- Touch-sensing front shell of a 92 kg robot; it moves straight back 8 mm when touched.
- Datum: the floor midway between the drive wheels; x sideways, y forward, z up, in mm.
- It hangs from a frame plate whose underside is at z 84, with M5 threads at x ±50, y 226 and x ±231, y 156. Three noses on the plate's front edge, at y 252.3, may take hard knocks.
- Two switch plungers end at x ±108, y 260.7, z 95. Two return springs, 11 in diameter, push forward at x ±76, y 260.5, z 87, with 5 N each.
- Trays overhead reach y 255.5; even when pressed, the bumper must touch first.
- Ahead of y 190, a lidar needs z 102 to 135 free.
- A fixed white cover stands over the sides; its lower edge falls from z 212 at y 141 to z 166 at y 187. Its camera window reaches y 255.4.
- The fixed rear skirt ends at y 133, x 259. Front casters sweep 62 round x ±156, y 182.
- The drives can push with 315 N. 2,000 a year.

The trays set the length. The front stands at y 264 at its upper edge, so that after 8 mm it still leads them by about 1 mm. The front runs straight out to x ±165, because the trays don't round off until x ±153: a front that began to round off at x ±110 would, when pressed, be level with them near x ±157 and have no lead left. The shell is moulded in ABS with a 3.5 mm wall, flame-retardant since it surrounds the electronics. Its front stops at z 102, under the lidar's view, and its sides start 8.5 mm ahead of the rear skirt.

Four hollow towers carry it. Each has a slot of 14 x 6.9 mm in its top for a 6 mm shoulder screw in the plate, which gives 8 mm of travel. The tops are 3.6 mm thick on 4 mm shoulders, so the bumper slides freely. The slots lie in the mould's draw and need no drilling.

Inside the nose, two pairs of thin cheeks keep the springs in place. The wall itself presses the plungers, and meets the plate's noses at about the end of the stroke, so hard knocks go into steel. The floor opening has room for the casters in both positions.

The part in build123d (millimetres):

```python
"""Bumper."""

import functools
import math
from build123d import *

DEPTH = 519
BASE_WALL = 3.5
SKIRT_Z = 25
REAR_EDGE_Z, FRONT_EDGE_Z = 155, 135
SKIRT_EDGE = [(-215, REAR_EDGE_Z), (-160, REAR_EDGE_Z), (-70, 166), (0, 196), (58, 224), (126, 224), (178, 190), (202, FRONT_EDGE_Z), (236, FRONT_EDGE_Z)]
SKIRT_DRAFT = math.tan(math.radians(1.2))
TAIL, NOSE, BROW = DEPTH / 2, 247, 237
BUMPER_LEAD = 18.5  # the bumper stands so far before the white cover that, pressed home, it still leads the trays and the camera window
BUMPER_NOSE = NOSE + BUMPER_LEAD
BASE_ROWS = [
    (0, -TAIL, 155, 0, -251, 210, 0, -185, 0, -140), (60, -TAIL, 155, 60, -251, 210, 50, -185, 35, -140),
    (125, -257, 155, 123, -249, 210, 100, -184, 68, -139), (186, -245, 155, 182, -238, 210, 143, -180, 92, -134),
    (221, -206, 155, 214, -202, 213, 168, -162, 105, -120), (235, -140, 157, 229, -138, 223, 186, -124, 110, -95),
    (244, -70, 168, 239, -68, 237, 200, -64, 113, -52), (251, 0, 196, 248, -2, 258, 210, -2, 115, 0),
    (256, 45, 213, 252, 46, 288, 213.6, 46, 115, 48), (258, 72, 219, 253, 72, 328, 214.2, 72, 115, 82),
    (259, 94, 221, 252, 80, 375, 214.7, 80, 115, 101), (259, 109, 220, 250, 81.5, 430, 215.4, 81.5, 115, 113),
    (259, 122, 218, 248, 85, 470, 216, 85, 115, 123), (259, 135, 213, 248, 152, 470, 216, 152, 115, 132),
    (259, 149, 206, 250, 159, 430, 215.4, 159, 115, 141), (258, 164, 196, 252, 167.5, 375, 214.7, 167.5, 115, 151),
    (257, 180, 179, 253, 177, 315, 213.8, 177, 114, 161), (254, 199, 152, 251, 190, 262, 210, 188, 112, 169),
    (244, 218, 137, 238, 208, 229, 194, 197, 107, 175), (216, 237, 135, 209, 228, 212, 168, 202, 97, 178),
    (165, NOSE, 135, 162, BROW, 210, 130, 204, 80, 180), (110, NOSE, 135, 110, BROW, 210, 90, 204, 57, 180),
    (55, NOSE, 135, 55, BROW, 210, 46, 204, 30, 180), (0, NOSE, 135, 0, BROW, 210, 0, 204, 0, 180)]
PORT_W, PORT_FROM, PORT_TO, PORT_R = 100, 130, 194, 12
X, Y, Z = Vector(1, 0, 0), Vector(0, 1, 0), Vector(0, 0, 1)
SIDES = (-1, 1)


def both(*points):
    """The points and their mirror images on the left."""
    return [(side * x, *rest) for side in SIDES for x, *rest in points]


PLATE_Z = 84
PLATE_T = 6
FLOOR = PLATE_Z + PLATE_T
SKIRT_TOWERS = both((50, -228), (214, -122), (237, 104))
SPLIT_Y, BUMPER_TRAVEL, BUMPER_GUIDES = 133, 8, both((50, 226), (231, 156))
SPRING_X = 76
ARM_X = 143.5
REAR_CASTER_Y = -173
CASTER_SWEEP = 62
CASTERS = both((ARM_X, REAR_CASTER_Y), (156, 182))
LIDAR_SLOT_Z = 102
LIDAR_SLOT_Y = 190


def curve(poles, closed=False):
    """A smooth curve inside a polygon."""
    count = len(poles)
    return Edge.make_bspline(poles, range(count + 1) if closed else [0] * 3 + [*range(count - 2)] + [count - 3] * 3, 3, periodic=closed)


def eased(rings, steps):
    """Rings at close steps on smooth curves inside the given ones: a loft through few sections bulges."""
    rings = [[2 * a - b for a, b in zip(*rings[:2])], *rings, [2 * b - a for a, b in zip(*rings[-2:])]]
    out = []
    for k in range((len(rings) - 3) * steps + 1):
        span = min(k // steps, len(rings) - 4)
        t = k / steps - span
        share = ((1 - t) ** 3 / 6, (3 * t ** 3 - 6 * t * t + 4) / 6, (-3 * t ** 3 + 3 * t * t + 3 * t + 1) / 6, t ** 3 / 6)
        out.append([a * share[0] + b * share[1] + c * share[2] + d * share[3] for a, b, c, d in zip(*rings[span:span + 4])])
    return out


def heading(points, k):
    """The mean way of a polygon at its k-th corner; shorter than 1 where it turns."""
    legs = [(b - a).normalized() for a, b in zip(points[max(k - 1, 0):k + 1], points[max(k, 1):k + 2])]
    return (legs[0] + legs[-1]) / 2


@functools.cache
def skirt_body(wall=0):
    """The grey tub of the base; with wall, the room inside it."""
    half = [Vector(x - SKIRT_DRAFT * (z - REAR_EDGE_Z) * (abs(y) < 200), y + BUMPER_LEAD * (y > LIDAR_SLOT_Y)) for x, y, z, *_ in BASE_ROWS]
    half[-4:-1] = [Vector(x, BUMPER_NOSE) for x in (190, 170, 120)]  # the front runs straight to x 165, past where the trays round off
    plan = half + [Vector(-p.X, p.Y) for p in half[-2:0:-1]]
    plan = plan[32:] + plan[:32]  # the loft closes in the gap between the skirt's halves
    inward = [Z.cross(heading([plan[(j + n) % len(plan)] for n in (-1, 0, 1)], 1)).normalized() for j in range(len(plan))]
    levels = [(SKIRT_Z + wall, 10 + wall / 2), (SKIRT_Z + 3 + wall, 2 + wall), (SKIRT_Z + 16, wall), (60, wall), (110, wall), (170, wall), (235 + wall, wall)]
    rings = [[p + n * (inset + SKIRT_DRAFT * (REAR_EDGE_Z - z)) + Z * z for p, n in zip(plan, inward)] for z, inset in levels]
    return Solid.make_loft([Wire([curve(ring, True)]) for ring in eased(rings, 3)])


@functools.cache
def above_skirt(lift=0):
    """All that lies over the line where the skirt meets the white cover."""
    with BuildPart() as room:
        with BuildSketch(Plane.YZ):
            with BuildLine():
                add(curve([(y, z + lift) for y, z in SKIRT_EDGE]))
                Polyline(*((y, z + lift) for y, z in (SKIRT_EDGE[-1], (400, FRONT_EDGE_Z), (400, 600), (-400, 600), (-400, REAR_EDGE_Z), SKIRT_EDGE[0])))
            make_face()
        extrude(amount=400, both=True)
    return room.part


def block(xs, ys, zs, mode=Mode.ADD):
    add(Solid.make_box(xs[1] - xs[0], ys[1] - ys[0], zs[1] - zs[0], Plane((xs[0], ys[0], zs[0]))), mode=mode)


def rib(a, b, way, height, root, top):
    """A drafted rib that stands on the line from a to b."""
    a, b = Vector(a), Vector(b)
    length, draft = (b - a).length, (root - top) / 2
    plane = Plane(a, x_dir=b - a, z_dir=(b - a).cross(way)).offset(-root / 2)
    return Solid.make_wedge(length, height, root, draft, draft, length - draft, root - draft, plane)


def port_outline(inset=0):
    """The rear opening, in x and z; it is widest at the skirt's edge, for draft."""
    half, low, high = PORT_W / 2 - inset, PORT_FROM + inset, PORT_TO - inset
    with BuildSketch() as outline:
        Polygon((half - 1, low), (half, REAR_EDGE_Z), (half - 1.5, high), (1.5 - half, high), (-half, REAR_EDGE_Z), (1 - half, low), align=None)
        fillet([v for v in outline.vertices() if abs(v.Y - REAR_EDGE_Z) > 1], PORT_R - inset)
    return outline.sketch


def lidar_slot(y, z):
    """All that lies before y and above z, with draft"""
    return Solid.extrude(Plane.YZ.offset(-400) * outline((y, z, 6), (399, z), (399, 200), (y - 5, 200)), X * 800)


@functools.cache
def skirt_room(front):
    """What the front or the rear half of the skirt may fill."""
    with BuildPart() as room:
        block((-390, 390), (SPLIT_Y + BUMPER_TRAVEL + 0.5, 390) if front else (-390, SPLIT_Y), (-100, 300))
        add(above_skirt(), mode=Mode.SUBTRACT)
        if front:
            add(lidar_slot(LIDAR_SLOT_Y, LIDAR_SLOT_Z), mode=Mode.SUBTRACT)
        else:
            extrude(Plane.XZ.offset(230) * port_outline(), 35, dir=-Y, mode=Mode.SUBTRACT)
    return room.part


def floor_opening():
    """Where wheels, casters and battery pass through the skirt's floor"""
    with BuildSketch(Plane.XY.offset(SKIRT_Z - 1)) as opening:
        RectangleRounded(396, 412, 40)
        Rectangle(444, 180)
        with Locations(*CASTERS[::2]):
            Circle(CASTER_SWEEP + 1)
        with Locations(*((x, y + BUMPER_TRAVEL / 2) for x, y in CASTERS[1::2])):
            Circle(CASTER_SWEEP + BUMPER_TRAVEL / 2)
        fillet(opening.vertices(), 5)
    return opening.sketch


def tower(x, y, top, d, wall):
    """A screw tower on the skirt's floor; wall thins it to its hollow."""
    height = top - wall * 1.3 - SKIRT_Z + (2 if wall else -1)
    return Solid.make_cone(d / 2 - wall, d / 2 - wall + 0.02 * height, height, Plane((x, y, top - wall * 1.3), z_dir=-Z))


def towers(front, wall=0):
    if front:
        return [tower(x, y + BUMPER_TRAVEL / 2, PLATE_Z - 0.36, 17.5 + BUMPER_TRAVEL, wall) for x, y in BUMPER_GUIDES]
    return [tower(x, y, PLATE_Z, 16, wall) for x, y in SKIRT_TOWERS]


def skirt_half(front):
    with BuildPart() as half:
        add(skirt_body())
        add(skirt_room(front), mode=Mode.INTERSECT)
        add(skirt_body(BASE_WALL), mode=Mode.SUBTRACT)
        extrude(floor_opening(), BASE_WALL + 2, mode=Mode.SUBTRACT)
        add(towers(front))
        add(towers(front, 2.8), mode=Mode.SUBTRACT)
    return half.part


def outline(*corners):
    """A face through corners x, y; a third number rounds that corner."""
    face = Face(Wire.make_polygon([c[:2] for c in corners]))
    for x, y, *radius in corners:
        if radius:
            face = face.fillet_2d(radius[0], [face.vertices().sort_by_distance((x, y))[0]])
    return face


with BuildPart() as bumper:
    add(skirt_half(True))
    with BuildSketch(Plane.XY.offset(PLATE_Z)):
        with Locations(*((x, y + BUMPER_TRAVEL / 2) for x, y in BUMPER_GUIDES)):
            SlotOverall(6 + BUMPER_TRAVEL + 0.04, 6.9, rotation=90)
    extrude(amount=-6, mode=Mode.SUBTRACT)
    with BuildPart():  # cheeks that seat the springs
        add([rib((x, BUMPER_NOSE - 10, SKIRT_Z), (x, BUMPER_NOSE + 2, SKIRT_Z), Z, FLOOR + 6 - SKIRT_Z, 2.7, 1.3) for x, in both((SPRING_X - 7,), (SPRING_X + 7,))])
        add(skirt_body(BASE_WALL / 3), mode=Mode.INTERSECT)

result = bumper.part
```
